Switches outside an air cylinder sense a ring magnet that travels with the piston. This part keeps the magnet in place and ends the outward stroke. Distances run forward from the piston's flat front face.

- Magnet: 62 x 50 x 4 mm, brittle, lying against the piston. No clamp load may pass through it.
- Rod: 13.96 mm spigot; its shoulder, 19.3 mm across at the contact, seats at 3.6 mm.
- Front cover: a hub 34 mm across and 3 mm high must land at 3.6 mm. The cover's face around the hub is then at 6.6 mm and must not be touched.
- Bore: 63 mm.
- Loads: 12 kN of steady clamping between shoulder and piston, 7 kN more from the rod at the inner stop, and 10.1 kN from the hub at the outer stop.
- Quantity: 5,000 a year.

The clamp load decides the material. The shoulder touches the part between the chamfered hole, 14.6 mm, and 19.3 mm: about 126 mm². At the inner stop that is at most 19 kN/126 = 151 MPa, which 6061-T6 carries. It is turned from bar, with the magnet seat and the rod hole cut in one chucking so that the magnet runs true.

The length is 6.1 mm: a 2 mm flange, the 4 mm magnet and 0.1 mm of play. The metal inside the magnet therefore takes all the clamping. The flange is 58 mm across and overlaps the magnet by 4 mm. The magnet slips over a 49.8 mm seat.

A pocket 36 mm across and 2.5 mm deep takes the hub. Rod shoulder and hub both meet its floor, which is 3.6 mm thick. When the hub lands, the flange is still 0.5 mm from the cover.

The model, in FreeCAD:

```python
"""Magnet holder. z runs rearward from the flange's front face; the piston's front face is at z = 6.1."""

import FreeCAD as App
import Part
from FreeCAD import Vector

STROKE = 50
TRAVEL = STROKE + 0.4  # from stop to stop: the stroke is held to +1 / 0
EDGE = 0.3  # broken edges
SLIP = 0.1  # play of the magnet, along the axis and on the radius
# A size that ends in _AT is measured rearward from the front face of the cylinder's body, with the rod retracted
LENGTH = 96  # of that body
RING_AT = 3.5
RING_THICKNESS = 2.5
COVER_AT = RING_AT + RING_THICKNESS
BOSS_HEIGHT = 5
BOSS_AT = COVER_AT - BOSS_HEIGHT
COVER_LENGTH = 18
COVER_END_AT = BOSS_AT + COVER_LENGTH
HUB_D = 34
REAR_THICKNESS, REAR_RECESS = 7, 2
REAR_AT = LENGTH - REAR_RECESS - REAR_THICKNESS
PISTON_LENGTH = 14
PISTON_AT = REAR_AT - PISTON_LENGTH
MAGNET_BORE = 50
MAGNET_WIDTH = 4
HOLDER_D, HOLDER_FLANGE = 58, 2
HOLDER_LENGTH = HOLDER_FLANGE + MAGNET_WIDTH + SLIP  # the clamp load passes the magnet by
HOLDER_AT = PISTON_AT - HOLDER_LENGTH
SHOULDER_AT = COVER_END_AT + TRAVEL
POCKET_D, POCKET_DEPTH = HUB_D + 2, SHOULDER_AT - HOLDER_AT  # it takes the rod cover's hub
SPIGOT_D = 14


def turned(line):
    """Revolves a closed line of (diameter, z) about z."""
    points = [Vector(d / 2, 0, z) for d, z in line]
    half_section = Part.Face(Part.makePolygon(points + points[:1]))
    return half_section.revolve(Vector(0, 0, 0), Vector(0, 0, 1), 360)


MAGNET_SEAT = MAGNET_BORE - 2 * SLIP
HOLDER_FRONT = [(HOLDER_D - 2 * EDGE, 0), (HOLDER_D, EDGE)]
HOLDER_SEAT = [(HOLDER_D, HOLDER_FLANGE), (MAGNET_SEAT, HOLDER_FLANGE), (MAGNET_SEAT, HOLDER_LENGTH - EDGE), (MAGNET_SEAT - 2 * EDGE, HOLDER_LENGTH)]
HOLDER_POCKET = [(POCKET_D + 2 * EDGE, 0), (POCKET_D, EDGE), (POCKET_D, POCKET_DEPTH)]
HOLDER_BORE = [
    (SPIGOT_D + 2 * EDGE, POCKET_DEPTH),
    (SPIGOT_D, POCKET_DEPTH + EDGE),
    (SPIGOT_D, HOLDER_LENGTH - EDGE),
    (SPIGOT_D + 2 * EDGE, HOLDER_LENGTH),
]

holder = turned([*HOLDER_FRONT, *HOLDER_SEAT, *reversed(HOLDER_POCKET + HOLDER_BORE)])

result = holder
Part.show(result)
```
